This part joins the swivelling spindle of a pallet truck's steering handle to the two upright cheeks that hold the handle's hinge. Taking the spindle axis as datum, the spindle offers a 70 mm flange with a spigot 30 mm across and 4 mm high, and four M8 threads at 24 mm to each side and 8 mm fore and aft. The cheeks are 104 mm long and stand with their inner faces 52 mm from the axis. A hardened 12 mm pin, 42 mm behind the axis, must hang 16 mm below the flange's face to meet the swivel's end stops. With the handle lowered, a worker's 250 N acts sideways 446 mm from the axis; with it upright, 552 mm above the flange. Make 200 a year.

Everything here refers to one flat face and one axis, so a plate does the job: 104 x 104 x 15 mm, laser-cut from S355 and drilled. The spigot's hole is then bored and the stop pin's hole reamed to size, since a drill alone cuts too wide to grip the pin. The plate's two sides are welded to the cheeks, which leaves the full 104 mm between them for the handle.

The 30 mm hole centres the plate on the spigot, so the four 9 mm screw holes can be loose. With the handle upright, 250 N × 0.552 m = 138 N·m tries to tip the plate over the flange's edge, which puts about 1.2 kN on each far screw, little for an M8.

The stop pin is pressed into an 11.98 mm hole. Sideways force on the lowered handle gives 250 × 446/42 = 2.7 kN at the pin. The 15 mm thickness gives it 14 mm of seat, enough to hold a pin that is loaded below the plate. The hole leaves 4 mm of steel to the rear edge.

CAD program (FreeCAD, mm):

```python
"""Tiller base."""

import FreeCAD as App
import Part
from FreeCAD import Vector

SIDES = (-1, 1)
CLEAR = {3: 3.4, 4: 4.5, 5: 5.5, 6: 6.6, 8: 9, 10: 11, 12: 13.5, 16: 17.5}  # ISO 273, medium
LUG = 15
SEAT_GRIP = 0.02
BASE_SIDE = 104
SPINDLE_PILOT = (30, 4)
SPINDLE_PITCH = (48, 16)
SWIVEL_STOP_R = 42
SWIVEL_DOWEL_D = 12


def grid(pitch, centre=(0, 0)):
    return [(centre[0] + u * pitch[0] / 2, centre[1] + v * pitch[1] / 2) for u in SIDES for v in SIDES]


def holes(diameter, *centres):
    """Round holes through the base."""
    return [Part.makeCylinder(diameter / 2, LUG + 2, Vector(x, y, -1)) for x, y in centres]


def make_tiller_base():
    base = Part.makeBox(BASE_SIDE, BASE_SIDE, LUG, Vector(-BASE_SIDE / 2, -BASE_SIDE / 2, 0))
    cutters = holes(SPINDLE_PILOT[0], (0, 0))
    cutters += holes(CLEAR[8], *grid(SPINDLE_PITCH))
    cutters += holes(SWIVEL_DOWEL_D - SEAT_GRIP, (0, SWIVEL_STOP_R))
    return base.cut(cutters)


result = make_tiller_base()
Part.show(result)
```
